This part holds the gear motor of a small belt conveyor. Datum: the base plate's top surface, directly under the motor's axis, in the plane of the motor's front face.
- Motor: 42 diameter, 110 long, 0.68 kg, axis 29.5 above the plate. On its face are a 25 mm boss and four M3 threads on a 35 circle.
- The plate has two M5 threads, 33 to each side of the axis and 24 behind the face.
- A toothed belt of fixed length runs up to a shaft 70 to one side and 52.5 above the motor's axis. The motor must move to tension it.
- The belt's centre is 20 ahead of the face, and its pulley begins 6 ahead. Peak pull is 190 N.
- A cross bar passes 71 above the plate.
- 200 a year, indoors.

Since the belt cannot change length, the whole motor slides sideways on the plate. An angle of 3 mm S235 does this with one bend. It is laser cut and zinc plated.

The foot is 88 x 40 and lies under the motor, which clears it by 5.5. Its two slots let the bracket move 3 each way. Because the belt slants, that changes the centre distance by 3 × 70 / 87.5 = 2.4. The screws stand outside the motor's body, so a key reaches them from above.

The upright is 54 high, with a 25.3 hole that centres the boss and four 3.4 holes. At 3 mm thick it leaves 3 before the pulley.

The belt lifts with 0.6 × 190 = 114 N, 44 ahead of the screws. Across the slots 65 mm of foot remain, which gives about 51 MPa.

The part in CadQuery (millimetres):

```python
"""Motor bracket. The brief's datum lies at (192, 20, -100) here; +Y points ahead of the motor's face and +Z up from the plate."""

import math
import cadquery as cq

CLEAR = {3: 3.4, 4: 4.5, 5: 5.5, 6: 6.6, 8: 9.0}


def polar(r, angle, centre=(0, 0)):
    return centre[0] + r * math.cos(math.radians(angle)), centre[1] + r * math.sin(math.radians(angle))


CONVEYOR_H = 100
BELT_T = 2
PULLEY_D = 32
PULLEY_Z = -BELT_T - PULLEY_D / 2
DRIVE_X = 262
T5_TEETH = 16
T5_BELT_TEETH = 51
T5_PITCH = 5
T5_DROP = 52.5
T5_CENTRES = (T5_BELT_TEETH - T5_TEETH) * T5_PITCH / 2
MOTOR_X, MOTOR_Y, MOTOR_Z = DRIVE_X - math.sqrt(T5_CENTRES**2 - T5_DROP**2), 20, PULLEY_Z - T5_DROP
MOTOR_BOSS = 25
MOTOR_HOLES = [polar(17.5, a) for a in (45, 135, 225, 315)]
BRACKET_W, BRACKET_T, BRACKET_FOOT, BRACKET_H = 88, 3, 40, 54
BRACKET_SCREWS = [(MOTOR_X + x, MOTOR_Y - 24) for x in (-33, 33)]

face, foot = MOTOR_Y + BRACKET_T, -CONVEYOR_H

bracket = (
    cq.Workplane("YZ", origin=(MOTOR_X, 0, 0))
    .polyline([
        (face - BRACKET_FOOT, foot),
        (face, foot),
        (face, foot + BRACKET_H),
        (MOTOR_Y, foot + BRACKET_H),
        (MOTOR_Y, foot + BRACKET_T),
        (face - BRACKET_FOOT, foot + BRACKET_T),
    ])
    .close()
    .extrude(BRACKET_W / 2, both=True)
)
bracket = bracket.edges(cq.selectors.NearestToPointSelector((MOTOR_X, face, foot))).fillet(2 * BRACKET_T)
bracket = bracket.edges(cq.selectors.NearestToPointSelector((MOTOR_X, MOTOR_Y, foot + BRACKET_T))).fillet(BRACKET_T)

motor_face = cq.Workplane("XZ", origin=(MOTOR_X, face, MOTOR_Z))
bracket = bracket.cut(motor_face.circle((MOTOR_BOSS + 0.3) / 2).extrude(BRACKET_T))
bracket = bracket.cut(motor_face.pushPoints(MOTOR_HOLES).circle(CLEAR[3] / 2).extrude(BRACKET_T, combine=False))

# slots to tension the toothed belt
slots = (
    cq.Workplane("XY", origin=(0, 0, foot))
    .pushPoints(BRACKET_SCREWS)
    .slot2D(6 + CLEAR[5], CLEAR[5])
    .extrude(BRACKET_T)
)
bracket = bracket.cut(slots)

result = bracket
```
